Each wheel of a rail transfer car runs between two identical bearing housings. One of them must hold its bearing endways and so locate the wheel; the other lets its bearing float. Design what makes the difference.

Measure from the shoulder in the housing. The seat is 160 in bore and 55 deep. The bearing, 160 x 90 x 40, stands against the shoulder, and its outer ring has 2 mm chamfers. A cap closes the seat; its spigot reaches 11 mm in, and its flange must seat on the housing to seal it. A tab washer of 126 diameter turns with the shaft beside the bearing.

Side thrust from the rail is up to 22 kN. The place is greased. Four per car, 48 a year.

Shoulder, bearing and cap leave 55 - 40 - 11 = 4.0 mm. A ring 3.8 wide fills that gap and leaves 0.2, so the cap seats on its flange as long as the errors of seat depth, spigot and ring add up to less than that. Each of the three must therefore be held to ±0.05, which makes 0.15 at worst. The bearing itself may be up to 0.2 narrower than 40, so it can shift by 0.05 to 0.55 mm in its seat, still little beside the 4.0 mm that the floating one has.

The outside is 159.7, which drops into the 160 seat by hand. The 146 bore clears the turning tab washer by 10 mm all round, and the ring touches only the bearing's outer ring. Between the bore and the bearing's chamfer at 156, the 22 kN press with about 9 MPa, so C45 needs no hardening.

It is turned from tube, which wastes less than bar for so thin a ring, and parted off. The parted face is then ground, since width and parallel faces are what this part is for.

CAD program (build123d, mm):

```python
"""Locating ring. Fills the outer housing, so that its bearing locates the wheel while the inner one floats.
z = 0 is the ring's face against the bearing, 40 from the housing's shoulder."""

from build123d import *

BEARING_D = 160
BEARING_W = 40
HOUSING_W = 70
HOUSING_WALL = 15
CAP_SPIGOT = 11
RING_W = HOUSING_W - HOUSING_WALL - BEARING_W - CAP_SPIGOT - 0.2  # so that the cap seats on its flange


def half_section(points):
    """The section of a round piece about z, from (diameter, z) corners."""
    with BuildSketch(Plane.XZ) as section:
        Polygon(*[(d / 2, z) for d, z in points], align=None)
    return section.sketch


RING_D = BEARING_D - 0.3
RING_BORE = BEARING_D - 14

with BuildPart() as ring:
    revolve(half_section([(RING_BORE, 0), (RING_D, 0), (RING_D, RING_W), (RING_BORE, RING_W)]), Axis.Z)

result = ring.part
```
